End support of a crane's resistor bank; one stands at each end of the stack.

- Datum: the face toward the stack, midway between two level M10 rods.
- Rods: 260 mm apart, passing through at right angles. Nuts with 20 mm washers grip both sides, and the earth path runs through these washers.
- Rail: its top lies 80 mm below the rods. Two vertical M10 or M12 bolts, 252 mm apart, stand 17 mm beyond the datum face, away from the stack. Their row may be 2 mm out either way.
- Load: half of an 11.3 kg bank, about 55 N, with constant crane vibration.
- Room: 380 mm along the rail, 180 mm above it, and 70 mm beyond the datum face.
- Indoors, dusty, −25 to 40 °C.
- 4,000 a year.

The load is small, but the rods sit 80 mm above the rail and vibration rocks them along their length. A flat plate with one foot would flex, so I fold 2 mm DC01 into a channel 330 × 160 mm with two 35 mm flanges. The lower flange bolts down and the upper one stiffens the free edge.

Both flanges have the same slots, so the piece cannot be fitted upside down. Each slot is 13 mm wide for an M12 bolt and 18 mm long across the rail, which gives that bolt 3 mm each way. The slots start 8 mm from the stack face and the bends end at 4 mm, so bending does not distort them. The rod holes are 11 mm.

The blank is cut flat by laser, bent twice and powder coated. The coat is kept off under the rod washers, because the earth path needs bare metal there.

CAD program (OpenSCAD, mm):

```openscad
// Channel, drawn lying on its stack face: z points away from the stack, and y is vertical in service.

$fn = 96;

SHEET = 2;
CHANNEL_L = 330;
CHANNEL_W = 160;
FLANGE = 35;
BEND_R = 2;
SLOT_X = 126;          // for M10 or M12 bolts
SLOT_Z = 17;
SLOT_L = 18;
SLOT_W = 13;
ROD_X = 130;
ROD_HOLE = 11;
eps = 0.1;

// Rounded rectangle, centred on x, standing on y = 0
module rounded_rect(w, h, r) {
    translate([0, h / 2])
        offset(r = r)
            square([w - 2 * r, h - 2 * r], center = true);
}

module section() {
    difference() {
        intersection() {
            rounded_rect(CHANNEL_W, 2 * FLANGE, BEND_R + SHEET);
            translate([-CHANNEL_W / 2 - eps, -eps])
                square([CHANNEL_W + 2 * eps, FLANGE + eps]);
        }
        translate([0, SHEET])
            rounded_rect(CHANNEL_W - 2 * SHEET, 2 * FLANGE, BEND_R);
    }
}

module slot() {
    hull()
        for (y = [-1, 1])
            translate([0, y * (SLOT_L - SLOT_W) / 2])
                circle(d = SLOT_W);
}

difference() {
    rotate([90, 0, 90])
        linear_extrude(height = CHANNEL_L, center = true)
            section();

    // Bolt slots through both flanges
    for (x = [-SLOT_X, SLOT_X])
        translate([x, 0, SLOT_Z])
            rotate([90, 0, 0])
                linear_extrude(height = 2 * CHANNEL_W, center = true)
                    slot();

    // Rod holes through the floor
    for (x = [-ROD_X, ROD_X])
        translate([x, 0, -eps])
            cylinder(d = ROD_HOLE, h = SHEET + 2 * eps);
}
```
